Board dust must stay out of a robot's forearm, a long cast tray with a screwed cover. The joint between the two needs a seal.

- Both rims follow one outline: ends of radius 86 and 67 mm, their centres 466 mm apart, joined by slightly hollow sides of radius 2,500 mm.
- The tray's rim is 10 mm wide, the cover's 13 mm, measured inward from the outline. Round each screw a boss widens the tray's rim to 11.6 mm.
- 24 M4 screws lie 6.5 mm inside the outline: five round each end at 45°, seven along each side at a pitch of 58.25 mm.
- Closed, the rims are to stand 0.8 mm apart.
- The cover comes off for service and goes back on. Some grease may reach the joint.
- 60 a year.

Both rims are machined flat, so a flat ring of sheet rubber is enough, and no groove has to be milled. NBR stands the grease. At 60 a year laser cutting saves a cutting die.

The sheet is 1 mm thick and is squeezed to 0.8, a fifth of its thickness, which takes up small unevenness between the screws.

The ring's outer edge is drawn 0.5 mm inside the outline, which is too little to keep the rubber from showing as a lip. Rubber keeps its volume: 9.5 mm of the ring's width lies between the rims, and squeezed from 1 mm to 0.8 each half of that, 4.75 mm, spreads by a quarter, or 1.2 mm. It then stands 0.7 mm out of the joint. Before the ring is cut, its outer edge must move to 1.5 mm inside the outline; the rubber then spreads by 1.1 mm and stays hidden.

The inner edge lies 12 mm in, so between the screws its last 2 mm hang free inside the tray's rim. As drawn, 3.75 mm of rubber is left outside each 4.5 mm screw hole, and 2.75 mm once the outer edge has moved. Inside the hole there is 3.25 mm, of which 2.8 mm lies on the tray's boss. So the seal runs unbroken past every screw and the ring can be handled without tearing.

CAD program (CadQuery, mm):

```python
"""Forearm gasket."""

import math
import cadquery as cq


def polar(r, angle, centre=(0, 0)):
    return centre[0] + r * math.cos(math.radians(angle)), centre[1] + r * math.sin(math.radians(angle))


FORE_L = 466
FORE_R1 = 86
FORE_R2 = 67
WAIST = 2500  # radius of the hollow sides
SPACES = 8  # between the cover screws of one side
M4_CLEAR = 4.5  # ISO 273 hole
SCREW_INSET = 6.5
COVER_RIM = 13
GASKET_T = 1


def waist_centre():
    x = ((WAIST + FORE_R1) ** 2 - (WAIST + FORE_R2) ** 2 + FORE_L ** 2) / (2 * FORE_L)
    return cq.Vector(x, math.sqrt((WAIST + FORE_R1) ** 2 - x * x), 0)


def tangent_points(inset):
    centre, end = waist_centre(), cq.Vector(FORE_L, 0, 0)
    return centre.normalized() * (FORE_R1 - inset), end + (centre - end).normalized() * (FORE_R2 - inset)


def link_outline(inset=0):
    a, b = [(point.x, point.y) for point in tangent_points(inset)]
    x = waist_centre().x
    y = half_width(x, inset)
    return (
        cq.Workplane("XY")
        .moveTo(*a)
        .threePointArc((inset - FORE_R1, 0), (a[0], -a[1]))
        .threePointArc((x, -y), (b[0], -b[1]))
        .threePointArc((FORE_L + FORE_R2 - inset, 0), b)
        .threePointArc((x, y), a)
        .close()
    )


def half_width(x, inset):
    centre = waist_centre()
    return centre.y - math.sqrt((WAIST + inset) ** 2 - (x - centre.x) ** 2)


def cover_screws():
    """Evenly spaced along both sides, and every 45 degrees round the ends."""
    step = FORE_L / SPACES
    side = [(k * step, half_width(k * step, SCREW_INSET)) for k in range(1, SPACES)]
    first = [polar(FORE_R1 - SCREW_INSET, 90 + 45 * k) for k in range(5)]
    second = [polar(FORE_R2 - SCREW_INSET, 45 * k - 90, (FORE_L, 0)) for k in range(5)]
    return first + [(x, -y) for x, y in side] + second + side[::-1]


screw_holes = cq.Workplane("XY").pushPoints(cover_screws()).circle(M4_CLEAR / 2).extrude(GASKET_T)

result = (
    link_outline(0.5).extrude(GASKET_T)
    .cut(link_outline(COVER_RIM - 1).extrude(GASKET_T))
    .cut(screw_holes)
)
```
